The tilting head of a drilling machine weighs on its pivot with up to 185 N m, and this wheel, fixed to the head, lets a worm turn it 90 degrees each way, 10 degrees per turn of the worm, and hold it there while the three M12 nuts that clamp it for work are slack. The worm is single-start, right-hand, module 2.5 and 32 mm in pitch diameter; its axis crosses the pivot's at right angles, 61 from it and 35 behind the end face of the head's spigot, the datum. That face has a 40 mm opening, four M8 threads and, 45 degrees from them, two opposite 6 mm dowels, all on a 60 mm circle, and since the wheel is fitted to the head first, it must pass through a 100 mm bore; 300 a year, greased.

Ten degrees a turn from a single-start worm means 36 teeth. At module 2.5 the pitch diameter is 90 and the tip 95, which passes the 100 mm bore. The teeth carry 185 / 0.045 = 4.1 kN, so they are 20 mm wide and the wheel is ductile iron, which is tough and runs well on steel.

The blank is turned and the teeth are hobbed at the worm's lead angle, without a throat. That suits a wheel that turns slowly and seldom.

An 80 mm hub bridges the distance from the spigot to the teeth, and the whole wheel is 45 long. The screw heads are sunk from the back, so that only 22 mm lies under them and M8 x 40 screws reach 18 into the head. One dowel hole is round. The other is a slot that points at it, so small errors in spacing don't matter. The 40 mm bore matches the spigot's opening.

The part in build123d (millimetres):

```python
"""Tilt wheel. Screwed and dowelled to the head's spigot. Lying level, the head weighs on it with 185 N m, 4.1 kN at the teeth.

z = 0 is the face of the head's flange. The spigot's end face, the datum, lies at z = -10, and the wheel reaches back from there to z = -55.
"""

import math
from build123d import *

PUSH = 0.02  # goes onto the width of the second dowel's slot
DOWEL_SLOT = 1  # the second dowel of a pair stands in a slot that is so much longer than the pin is thick
MODULE = 2
PRESSURE_ANGLE = 20
BACKLASH = 0.14  # comes off each tooth
CLEAR = {4: 4.5, 5: 5.5, 6: 6.6, 8: 9, 10: 11, 12: 13.5, 16: 17.5}  # clearance holes
COUNTERBORE = {5: 10, 6: 11, 8: 14, 10: 17}
EDGE = 0.4  # broken edges of turned pieces
DOWEL = (6, 24, 14)
WORM_D = 20
WORM_WHEEL_TEETH = 40
WORM_WHEEL_FACE = 16
TILT_MODULE, TILT_TEETH, TILT_WHEEL_FACE, TILT_WORM_D, TILT_WORM_Z = 2.5, 36, 20, 32, -45  # at a lead angle of 4.5 degrees the worm locks itself
TILT_HUB, TILT_HUB_CIRCLE, TILT_SPIGOT_LENGTH, TILT_SCREW_GRIP = (40, 80), 60, 10, 22  # the wheel's bore and hub, on the head's spigot
ADD = Mode.ADD
CUT = Mode.SUBTRACT


def polar(radius, angle):
    return radius * math.cos(math.radians(angle)), radius * math.sin(math.radians(angle))


def heading(a, b):
    return math.degrees(math.atan2(b[1] - a[1], b[0] - a[0]))


def circle_of(diameter, count, start=0, z=0):
    return [Pos(*polar(diameter / 2, start + 360 * k / count), z) for k in range(count)]


TILT_WHEEL_SCREWS, TILT_DOWELS = circle_of(TILT_HUB_CIRCLE, 4, 45, -TILT_SPIGOT_LENGTH), [(side * TILT_HUB_CIRCLE / 2, 0) for side in (1, -1)]


def disc(diameter, start, end, places=((0, 0),), mode=ADD):
    with Locations(*places), Locations((0, 0, (start + end) / 2)):
        Cylinder(diameter / 2, abs(end - start), mode=mode)


def bore(diameter, start, end, places=((0, 0),)):
    disc(diameter, start, end, places, CUT)


def counterbore(size, start, seat, end, places):
    bore(CLEAR[size], start, seat, places)
    bore(COUNTERBORE[size], seat, end, places)


def sketch(outline, radius=0):
    """A face from its corners; a third number on a corner is its own radius."""
    with BuildSketch() as section:
        Polygon(*(p[:2] for p in outline), align=None)
        for u, v, r in ((*p, radius)[:3] for p in outline):
            if r:
                fillet(section.vertices().sort_by_distance((u, v, 0))[0], r)
    return section.sketch


def turned(profile, mode=ADD):
    """Revolves (radius, z) corners about z; a third number rounds the corner."""
    add(revolve(Plane.XZ * sketch(profile), Axis.Z, mode=Mode.PRIVATE), mode=mode)


def stepped(start, *steps, mode=ADD, ends=(EDGE, EDGE)):
    """A shaft with chamfered ends, or a bore, from (diameter, where it ends) steps."""
    profile, z = [], start
    for diameter, end in steps:
        profile += [(diameter / 2, z), (diameter / 2, end)]
        z = end
    if mode == ADD:
        (first, _), (last, _), (near, far) = profile[0], profile[-1], ends
        profile = [(first - near, start), (first, start + near), *profile[1:-1], (last, z - far), (last - far, z)]
    turned([(0, start), *profile, (0, z)], mode)


def dowel_holes(diameter, start, end, places):
    """A round hole that places the piece, and a slot that points at it and keeps the piece from turning."""
    bore(diameter, start, end, places[:1])
    with BuildSketch() as slot:
        SlotCenterToCenter(DOWEL_SLOT, diameter + PUSH, heading(*places))
    add(Pos(*places[1], start) * extrude(slot.sketch, end - start, mode=Mode.PRIVATE), mode=CUT)


def half_tooth(teeth, radius, module=MODULE):
    """Half the angle that an involute tooth takes at this radius."""
    involute = lambda a: math.tan(a) - a
    pitch, pressure = module * teeth / 2, math.radians(PRESSURE_ANGLE)
    return math.degrees((math.pi * module / 2 - BACKLASH) / (2 * pitch) + involute(pressure) - involute(math.acos(min(1, pitch * math.cos(pressure) / radius))))


def gear_section(teeth, module=MODULE):
    """Involute teeth, the first one on +x."""
    pitch = module * teeth / 2
    root, tip = pitch - 1.25 * module, pitch + module
    foot = max(root + 0.2 * module, pitch * math.cos(math.radians(PRESSURE_ANGLE)))
    spot = lambda k, side, r: polar(r, 360 * k / teeth + side * half_tooth(teeth, r, module))
    edges = []
    for k in range(teeth):
        edges += [Edge.make_line(spot(k, -1, root), spot(k, -1, foot)), Edge.make_three_point_arc(*(spot(k, -1, r) for r in (foot, pitch, tip))),
                  Edge.make_three_point_arc(*(spot(k, side, tip) for side in (-1, 0, 1))), Edge.make_three_point_arc(*(spot(k, 1, r) for r in (tip, pitch, foot))),
                  Edge.make_line(spot(k, 1, foot), spot(k, 1, root)), Edge.make_line(spot(k, 1, root), spot(k + 1, -1, root))]
    return Face(Wire(edges))


def worm_wheel(module, middle, teeth=WORM_WHEEL_TEETH, face=WORM_WHEEL_FACE, worm=WORM_D):
    """Right-hand teeth at the lead angle of a single-start worm."""
    twist = math.degrees(2 * face / (worm * teeth))
    with Locations(Pos(0, 0, middle - face / 2) * Rot(0, 0, -twist / 2)):
        add(Solid.extrude_linear_with_rotation(gear_section(teeth, module), (0, 0, 0), (0, 0, face), twist))


(hole, hub), back = TILT_HUB, TILT_WORM_Z - TILT_WHEEL_FACE / 2
with BuildPart() as wheel:
    stepped(TILT_WORM_Z, (hub, -TILT_SPIGOT_LENGTH))
    worm_wheel(TILT_MODULE, TILT_WORM_Z, TILT_TEETH, TILT_WHEEL_FACE, TILT_WORM_D)
    bore(hole, back, 0)
    counterbore(8, 0, -TILT_SCREW_GRIP, back, TILT_WHEEL_SCREWS)
    dowel_holes(DOWEL[0], DOWEL[2] - DOWEL[1] - 1 - TILT_SPIGOT_LENGTH, -TILT_SPIGOT_LENGTH, TILT_DOWELS)

result = wheel.part
```
